A wire guard marks off part of a changer arm's sweep. Design the inner member that carries its wires; 60 a year.

Datum is the guard's upright axis at the height of the changer plate's top face; x right, y rear, angles from x. Six 8 mm wires run outward, their undersides 5 mm above datum. Their inner ends lie just inside a 150 mm radius, at -158, -137, -122, -107, -92 and -69 degrees. They end in a hoop at 555 mm radius, on which someone may lean with 50 N.

There are two places to hold on to. At the left is a steel bracket with its flat top 5 mm below datum, x -240 to -115, y -80 to 5. At the right is the changer plate, 32 mm thick, front face at y = -57, x -85 to 105; it may be drilled. For service the guard must come off by undoing only the bracket's screws.

All six wires end near one radius, so a single rod bent to a 150 mm arc can pass under them all. It runs from -175 to -63 degrees. Its 10 mm thickness just fills the height between the bracket's top and the wires, and it is welded to both.

The right end turns back in a 20 mm bend and becomes a straight tail that dips 16 mm, to the middle of the changer plate's thickness. About 29 mm of it sits in a drilled hole. It needs no screw: with the bracket undone, the guard pulls out along the tail.

The 50 N can act up to 490 mm from the line between the two holds, which gives 24.5 N m. If one end took it all, the rod would see 24,500 / 98 = 250 MPa. That is too much for S235 but fine for S355. An 8 mm rod would reach 487 MPa and yield.

It is bent from plain rod and powder coated with the guard.

CAD program (FreeCAD, mm):

```python
"""Guard ring."""

import math

import FreeCAD as App
import Part
from FreeCAD import Vector

GUARD_RING_R = 150
RING_WIRE = 10
RING_ARC = (-175, -63)
RING_TAIL = Vector(87, -29, -16)


def wire(diameter, path):
    first = path.Edges[0]
    start = first.valueAt(first.FirstParameter)
    direction = first.tangentAt(first.FirstParameter)
    section = Part.Wire(Part.makeCircle(diameter / 2, start, direction))
    return path.makePipeShell([section], True, False)


def ring_corner():
    turn = App.Rotation(Vector(0, 0, 1), RING_ARC[1])
    return turn.multVec(Vector(GUARD_RING_R, 35, 0))


def guard_ring_path(radius=20):
    arc = Part.makeCircle(GUARD_RING_R, Vector(0, 0, 0), Vector(0, 0, 1), *RING_ARC)
    arc_end = arc.valueAt(arc.LastParameter)
    corner = ring_corner()

    # rounded corner between the arc's end and the tail
    back = (arc_end - corner).normalize()
    ahead = (RING_TAIL - corner).normalize()
    half = back.getAngle(ahead) / 2
    setback = radius / math.tan(half)
    bend_start = corner + back * setback
    bend_end = corner + ahead * setback
    bend_mid = corner + (back + ahead).normalize() * (radius / math.sin(half) - radius)

    return Part.Wire([
        arc,
        Part.makeLine(arc_end, bend_start),
        Part.Arc(bend_start, bend_mid, bend_end).toShape(),
        Part.makeLine(bend_end, RING_TAIL),
    ])


result = wire(RING_WIRE, guard_ring_path())
Part.show(result)
```
